A cordless edge trimmer stands on this base, which must keep it flat when only the part behind the cutter's axis lies on the board and a hand presses down with 100 N, 43 mm or more behind that axis. Heights are from the work: a 6 mm sole lies underneath, with a 21 mm pocket down to 1.2 mm below the column; the 14 mm steel column, M6 thread in its foot, stands square 36 mm back and 14 mm to the far side, foot at 7 mm, and brings 7.8 N·m of bending; a depth screw's 7.9 mm journal turns 33.5 mm back and 14 mm to the near side, between its shoulder at 12.5 mm and a sprung 14 mm shim at 6 mm. Cutters up to 35 mm pass through, the case takes 165 mm of length, the whole tool may weigh 1.5 kg, and 50,000 are needed a year.

Support exists only behind the cutter's axis, so the base runs 101 mm back, well past the line of the hand's push. With a 39 mm radius in front it measures 140 x 78 mm.

It is die cast in aluminium A380, which suits 50,000 a year. Zinc would cast as well, but the 3.5 mm top plate alone, about 9,000 mm² in area, would gain 126 g. A rim and 3 mm high ribs stiffen that plate from below. The opening is 39.7 mm at its narrowest, which leaves 2.4 mm round the largest cutter.

The column's socket is machined to 13.98 mm for a press fit, 5.5 mm deep. An M6 screw draws the column onto the flat floor, and the bending adds about 7,800/6.5 = 1,200 N to it. The boss reaches down into the sole's pocket to make room for that screw's countersunk head. The depth screw turns in an 8 mm bore, six M4 threads take the sole, and each side has a ribbed recess 1.6 mm deep.

The part in FreeCAD (millimetres):

```python
"""Base."""

import math
import FreeCAD as App
import Part
from FreeCAD import Vector

BASE_BACK, BASE_R, BASE_CORNER, OPENING_D = -101, 39, 3, 40
SOLE_T, BASE_TOP, BASE_CHAMFER = 6, 12.5, 1.8
BASE_CEILING = 9
BASE_RIBS = (-75, -52)
SOLE_SCREWS = [(x, y) for x in (-90, -35.5, -9.5) for y in (-29, 29)]
FINGER_PAD, PAD_DEPTH = [(-88, 41), (-83, 16.5), (-58.5, 16.5), (-53, 41)], 1.6
PAD_RIB_X, PAD_RIB_PITCH, PAD_RIBS = -71, 3, 8
COLUMN_AT, COLUMN_D = (-36, 14), 14
COLUMN_FOOT = 7
SOCKET_D = 13.98
SOCKET_FOOT = 1.5
SCREW_AT = (-33.5, -14)
JOURNAL_BORE = 8


def prism(z, points, depth, draft):
    """A sketch raised from a plane, or sunk under it; it narrows by the draft."""
    inset = abs(depth) * math.tan(math.radians(draft))
    foot = [Vector(x, y, z) for x, y in points]
    end = []
    for i, p in enumerate(foot):
        u = (p - foot[i - 1]).normalize()
        v = (foot[(i + 1) % len(foot)] - p).normalize()
        end.append(p + (v - u) * (inset / abs(u.cross(v).z)) + Vector(0, 0, depth))
    wires = [Part.makePolygon(pts + pts[:1]) for pts in (foot, end)]
    return Part.makeLoft(wires, True, True)


def span(x0, x1, y0, y1):
    return [(x0, y0), (x1, y0), (x1, y1), (x0, y1)]


def around(at, w, h):
    return span(at[0] - w / 2, at[0] + w / 2, at[1] - h / 2, at[1] + h / 2)


def post(z, at, d, depth, draft):
    """A round boss or hole raised from a plane; it narrows by the draft."""
    end_r = d / 2 - abs(depth) * math.tan(math.radians(draft))
    return Part.makeCone(d / 2, end_r, abs(depth), Vector(at[0], at[1], z), Vector(0, 0, math.copysign(1, depth)))


def hole(at, r, z=0):
    return Part.makeCylinder(r, BASE_TOP - z, Vector(at[0], at[1], z))


def base_outline(z, inset, corner):
    r, back = BASE_R - inset, BASE_BACK + inset
    x, y = back + corner, r - corner
    up = Vector(0, 0, 1)
    return Part.Wire([
        Part.makeCircle(r, Vector(0, 0, z), up, -90, 90),
        Part.makeLine(Vector(0, r, z), Vector(x, r, z)),
        Part.makeCircle(corner, Vector(x, y, z), up, 90, 180),
        Part.makeLine(Vector(back, y, z), Vector(back, -y, z)),
        Part.makeCircle(corner, Vector(x, -y, z), up, 180, 270),
        Part.makeLine(Vector(x, -r, z), Vector(0, -r, z)),
    ])


def base_block(inset, top, taper):
    """The base outline raised from the sole; it narrows by the taper."""
    d = (top - SOLE_T) * math.tan(math.radians(taper))
    return Part.makeLoft([base_outline(SOLE_T, inset, BASE_CORNER),
                          base_outline(top, inset + d, BASE_CORNER - d)], True, True)


def base_casting():
    body = base_block(0, BASE_TOP, 2)
    body = body.makeChamfer(BASE_CHAMFER, [e for e in body.Edges if e.CenterOfMass.z > BASE_TOP - 0.01])
    body = body.cut(base_block(3.5, BASE_CEILING, 5))  # cored from below
    ceiling, rib_h = BASE_CEILING, SOLE_T - BASE_CEILING
    inner = [prism(ceiling, around((x, 0), 3, 2 * BASE_R - 4), rib_h, 5) for x in BASE_RIBS]
    inner.append(prism(ceiling, span(BASE_BACK + 2, -OPENING_D / 2, -1.5, 1.5), rib_h, 5))
    inner += [post(ceiling, at, 9, rib_h, 5) for at in SOLE_SCREWS]
    inner += [post(ceiling, (0, 0), OPENING_D + 7, rib_h, 5), post(ceiling, SCREW_AT, 17, rib_h, 5)]
    inner += [post(ceiling, COLUMN_AT, 24, rib_h, 5), post(SOLE_T, COLUMN_AT, 20, SOCKET_FOOT - SOLE_T, 3)]
    body = body.multiFuse(inner).removeSplitter()
    body = body.cut(post(SOCKET_FOOT, COLUMN_AT, 13.6, 3.6, 45))  # for an ISO 10642 M6 head
    top = BASE_TOP
    body = body.cut(post(top, (0, 0), OPENING_D + 0.4, SOLE_T - BASE_TOP, 3))
    body = body.cut(post(top, COLUMN_AT, COLUMN_D - 0.6, COLUMN_FOOT + 0.4 - BASE_TOP, 2))
    body = body.cut(post(top, SCREW_AT, JOURNAL_BORE - 0.6, SOLE_T - BASE_TOP, 2))
    for way in (-1, 1):
        body = body.cut(prism(top, [(x, way * y) for x, y in FINGER_PAD], -PAD_DEPTH, 30))
        ribs = [(PAD_RIB_X + (k - (PAD_RIBS - 1) / 2) * PAD_RIB_PITCH, way * 28) for k in range(PAD_RIBS)]
        body = body.multiFuse([prism(top - PAD_DEPTH, around(at, 2, 18), 0.8, 30) for at in ribs])
    return body.removeSplitter()


result = base_casting()
result = result.cut(hole(COLUMN_AT, SOCKET_D / 2, COLUMN_FOOT))
result = result.cut(post(BASE_TOP, COLUMN_AT, SOCKET_D + 0.8, -0.4, 45))
result = result.cut(hole(COLUMN_AT, 3.3))
result = result.cut(hole(SCREW_AT, JOURNAL_BORE / 2))
for at in SOLE_SCREWS:
    result = result.cut(hole(at, 2))

result = result.removeSplitter()
Part.show(result)
```
